- Carries the switchgear in a stone saw's cabinet, 19 kg in all.
- Datum: the lower left fixing bolt. The four M8 bolts stand at 0 and 490 mm across, 0 and 830 mm up, on 15 mm spacers.
- The cabinet's inside runs from -93 to 583 mm across and from -78 to 903 mm up. Leads pass round the plate's edges.
- Each device has two M4 screws, one above the other. Centres (across / up, pitch):
  - drives 55, 125, 195, 265 / 680, 184
  - inverter 420 / 645, 274
  - resistor 155 / 528, 54
  - controller 105 and relay 235 / 400, 114
  - supply 320 / 400, 139
  - switches 25, 75, 130, 190, 270, 365, 445 / 210, 104
  - terminals 245 / 70, 64
- Circuit board: four M3, 90 x 70 mm, about 450 / 400.
- 40 a year.

Thirty-eight small screws must hold from the front, since nobody can reach a nut behind a plate that stands 15 mm off the wall. The plate itself therefore has to carry the threads. At 4.76 mm thick it gives M4 nearly seven turns.

I cut it from S235 by laser and drill it in a jig, which puts every device in the same place on each machine. It is zinc-plated and not painted, so devices with metal cases sit on bare metal. But its bolts and spacers meet painted parts, which make no sure earth: a loose 400 V wire could leave it live. So it has an M6 thread through it at 470 across and 70 up, beside the terminals, for a wire to their earth bar. I have asked the designer of the cabinet's wiring for that wire, as thick as those of the 400 V supply, with a ring terminal, a lock washer and an M6 x 10 screw.

It measures 540 x 895 mm. That covers every device's fixings and leaves 68 mm at the sides and 43 mm above and below for leads. Four 9 mm holes take the M8 bolts. The plate weighs 18 kg, so one person can lift it in through the door before the devices go on.

CAD program (build123d, mm):

```python
"""Mounting plate, drawn where it stands in the machine: x points out to the cabinet's door, y to the right and z up.
The brief's datum, the lower left bolt, is at y -545, z 520; the plate's front face is at x 2482.86."""

from build123d import *

IN = 25.4
GA14 = 1.9
T5 = 4.76
CLEAR = {3: 3.4, 4: 4.5, 5: 5.5, 6: 6.6, 8: 9, 10: 11, 12: 13.5, 14: 15.5, 16: 17.5}
SIDES = (-1, 1)
PX = (1, 0, 0)
WALL_X = 2385
POST = 6 * IN
WALL_OUT = WALL_X + POST / 2
CAB_Y = (-640, 40)
CAB_Z = (440, 1425)
CAB_BOLT_Y = (-545, -55)
CAB_RAIL_Z = (520, 1350)
CAB_SPACER = 15
PLATE_MARGIN = (70, 45)
PLATE_X = WALL_OUT + GA14 + CAB_SPACER + T5
DEVICES = {
    "Servo drive": (55, 170, 170, [(y, 1200) for y in (-490, -420, -350, -280)]),
    "Inverter": (180, 260, 190, [(-125, 1165)]),
    "PLC": (160, 100, 80, [(-440, 920)]),
    "Safety relay": (45, 100, 110, [(-310, 920)]),
    "Power supply": (70, 125, 120, [(-225, 920)]),
    "Breaker": (54, 90, 75, [(-180, 730)]),
    "Branch breaker": (54, 90, 75, [(-100, 730), (-415, 730)]),
    "Motor protector": (45, 90, 80, [(-520, 730)]),
    "Pump contactor": (45, 90, 85, [(-470, 730)]),
    "Contactor": (55, 90, 95, [(-275, 730), (-355, 730)]),
    "Braking resistor": (220, 40, 30, [(-390, 1048)]),
    "Terminal strip": (380, 50, 45, [(-300, 590)]),
}
DEVICE_EAR = 14
BOARD_AT = (-95, 920)
BOARD_HOLES = (90, 70)
EARTH_AT = (-75, 590)  # an M6 thread, for a wire to the terminals' earth bar


def seats(points, way):
    """Places whose z points the given way: out of the work, for a screw."""
    return [Plane(origin=p, z_dir=way).location for p in points]


def within(frames, places):
    return [f * p for f in frames for p in places]


def grid(a, b):
    return [(i * a / 2, j * b / 2) for i in SIDES for j in SIDES]


def block(xs, ys, zs, mode=Mode.ADD):
    with Locations((sum(xs) / 2, sum(ys) / 2, sum(zs) / 2)):
        Box(abs(xs[1] - xs[0]), abs(ys[1] - ys[0]), abs(zs[1] - zs[0]), mode=mode)


def rod(d, z0, z1, places=(Pos(),), mode=Mode.ADD):
    with Locations(*[p * Pos(0, 0, (z0 + z1) / 2) for p in places]):
        Cylinder(d / 2, abs(z1 - z0), mode=mode)


def bore(d, z0, z1, places=(Pos(),)):
    rod(d, z0, z1, places, Mode.SUBTRACT)


def drill(places, d, depth, start=0):
    """Holes under the seats, from start to depth."""
    bore(d, -depth, -start, places)


def on_plate(y, z):
    return Pos(PLATE_X, y, z) * Plane.YZ.location


def device_places(name):
    return [on_plate(*spot) for spot in DEVICES[name][3]]


def device_seats(name):
    return within(device_places(name), [Pos(0, s * (DEVICES[name][1] + DEVICE_EAR) / 2, 4) for s in SIDES])


CAB_BOLTS = seats([(PLATE_X, y, z) for y in CAB_BOLT_Y for z in CAB_RAIL_Z], PX)
DEVICE_SEATS = [p for name in DEVICES for p in device_seats(name)]
BOARD_SEATS = within([on_plate(*BOARD_AT)], [Pos(x, y, 0) for x, y in grid(*BOARD_HOLES)])

with BuildPart() as p:
    block((PLATE_X - T5, PLATE_X), (CAB_Y[0] + PLATE_MARGIN[0], CAB_Y[1] - PLATE_MARGIN[0]), (CAB_Z[0] + PLATE_MARGIN[1], CAB_Z[1] - PLATE_MARGIN[1]))
    drill(CAB_BOLTS, CLEAR[8], T5)
    drill(DEVICE_SEATS, 4, 4 + T5)
    drill(BOARD_SEATS, 3, T5)
    drill([on_plate(*EARTH_AT)], 6, T5)

result = p.part
```
